- This shaft turns two belt pulleys that carry thin strips along a track. A stepper motor drives it through a coupling: 0.45 N m at most, 150 rpm.
- Datum: the front rail's outer face; distances run back along the shaft.
- Ball bearings with 8 mm bores, in fixed rails: 5 to 10 and 66 to 71. The rear rail ends at 76.
- Pulleys with 8 mm bores between the bearings; their M4 set screws press at 24.5 and 51.5.
- Coupling hub, 8 mm bore, from 81 to 89, with its set screw at 85. All three screws press from the same side. Beyond 89 lies the coupling's disc.
- To change a belt, a fitter draws the shaft out to the front, through bearings and pulleys, while the rails stay fixed.
- 20 a year, in a clean, dry machine.

Because the shaft must pull out through everything it carries, it can have no shoulder, retaining ring or larger diameter from the front bearing back. A head in front of that bearing would come out with it, but isn't needed: the pulleys, fixed to the shaft between the bearings, hold it endways. It is a plain 8 mm ground bar, 89 mm long, reaching from the front rail's face to the end of the coupling hub. Hardened shaft steel comes to size and isn't scored by the bearings, so on the lathe only its ends are faced and chamfered 0.3 mm.

Set screws raise burrs, which would jam in the 8 mm bores. They therefore press on flats milled 0.5 mm deep. One flat, from 18 to 58 mm, serves both pulleys and ends 8 mm short of each bearing, so the bearings sit on full round. The second, on the last 8 mm, takes the coupling. Both lie on the same side, so one set-up cuts them.

Strength is no issue: 16 × 450 / (π × 8³) gives about 4.5 MPa in torsion.

CAD program (build123d, mm):

```python
"""Drive shaft."""

from typing import NamedTuple
from build123d import *

ADD, CUT = Mode.ADD, Mode.SUBTRACT


class Block(NamedTuple):
    """A box, given by its limits along x, y and z."""
    x0: float
    x1: float
    y0: float
    y1: float
    z0: float
    z1: float

    x = property(lambda b: (b.x0 + b.x1) / 2)
    y = property(lambda b: (b.y0 + b.y1) / 2)
    z = property(lambda b: (b.z0 + b.z1) / 2)
    size = property(lambda b: (b.x1 - b.x0, b.y1 - b.y0, b.z1 - b.z0))
    place = property(lambda b: Pos(b.x, b.y, b.z))


def span(middle, width):
    return middle - width / 2, middle + width / 2


EDGE = 0.5
TRACK_BEARING = (8, 16, 5)
STRIP_Z = 970
BAY_X, HEAD_Y = 880, 515
TRACK_Y = HEAD_Y + 300
TRACK_RAIL = Block(*span(BAY_X, 888), TRACK_Y - 38, TRACK_Y - 28, 925, STRIP_Z + 3)  # the front one
PULLEY_BORE = TRACK_BEARING[0]
IDLER_SHAFT, DRIVE_SHAFT = ([(PULLEY_BORE, 2 * (TRACK_Y - TRACK_RAIL.y0) + end)] for end in (0, 13))
OLDHAM_HUB = 8
SHAFT_FLAT = 3.5


def block(x0, x1, y0, y1, z0, z1, mode=ADD):
    room = Block(x0, x1, y0, y1, z0, z1)
    with Locations(room.place):
        Box(*room.size, mode=mode)


def outline(points, radius=0):
    if sum(a[0] * b[1] - a[1] * b[0] for a, b in zip(points, [*points[1:], points[0]])) < 0:
        points = points[::-1]
    with BuildSketch() as sketch:
        Polygon(*points, align=None)
        if radius:
            fillet(sketch.vertices(), radius)
    return sketch.sketch


def turned_profile(steps, edge=EDGE, tip=None):
    """(radius, z) along a turned piece of (diameter, length) steps, chamfered at both ends. tip: the diameter and length of a cone at its top."""
    points, z = [], 0
    for d, length in steps:
        points += [(d / 2, z), (d / 2, z + length)]
        z += length
    first, last = points[0][0], points[-1][0]
    point, cone = tip or (2 * (last - edge), edge)
    return [(first - edge, 0), (first, edge), *points[1:-1], (last, z - cone), (point / 2, z)] if edge else points


def turned(steps, bore=0, z=0, edge=EDGE, tip=None):
    points = [(r, h + z) for r, h in turned_profile(steps, edge, tip)]
    revolve(Plane.XZ * outline([(bore / 2, z), *points, (bore / 2, points[-1][1])]), Axis.Z)


steps = DRIVE_SHAFT
coupled = True

with BuildPart() as part:
    turned(steps, edge=0.3)
    block(-5, 5, -6, -SHAFT_FLAT, *span(TRACK_Y - TRACK_RAIL.y0, 40), CUT)  # flat for the pulleys' set screws
    if coupled:
        block(-5, 5, -6, -SHAFT_FLAT, steps[0][1] - OLDHAM_HUB, steps[0][1], CUT)

result = part.part
```
